Two M12 bolts squeeze a sliding wheel carrier against one side of a steel box beam, and a piece is needed on the far side for them to pull against. The beam is 127 mm high, and its flat face runs 54 mm up and down from its middle before the corners round off. The bolts pass clear of the beam, 70 mm below its middle and 76.2 mm above, and each is tightened to 20 kN. A tractor's hull side stands 44 mm away, and nuts must fit in between. The beam runs inside a track, in salt and grit. 600 a year.

Here the piece works as a short beam bent over the edges of the box. The upper bolt is the worse one: it pulls 76.2 - 54 = 22.2 mm beyond the flat face, which makes 444 Nm at 20 kN. A strip 40 mm wide and 15.88 mm thick sees 264 MPa, inside the yield of S355. In 12.7 mm plate it would be 413 MPa, and the strip would bend.

The strip is 186 mm long, which leaves 20 mm beyond each hole centre. The holes are 13 mm, so the bolts drop through while the carrier is still loose. Corners are rounded to 12 mm.

It is laser-cut and painted, with no machining. About 28 mm remains towards the hull for the nuts.

The model, in OpenSCAD:

```openscad
// Clamp plate.

$fn = 96;
eps = 0.01;

THICK = 15.88;
BEAM_H = 127;
SLIDE_BOLTS = [for (x = [-55, 55], z = [-BEAM_H / 2 - 6.5, BEAM_H / 2 + 12.7]) [x, z]];

y0 = SLIDE_BOLTS[0][1] - 20;
y1 = SLIDE_BOLTS[1][1] + 20;
holes = [for (i = [0, 1]) [0, SLIDE_BOLTS[i][1]]];

width = 40;
corner_r = 12;
hole_d = 13;

difference() {
    linear_extrude(THICK)
        translate([0, (y0 + y1) / 2])
            offset(r = corner_r)
                square([width - 2 * corner_r, y1 - y0 - 2 * corner_r], center = true);

    for (p = holes)
        translate([p[0], p[1], -eps])
            cylinder(d = hole_d, h = THICK + 2 * eps);
}
```
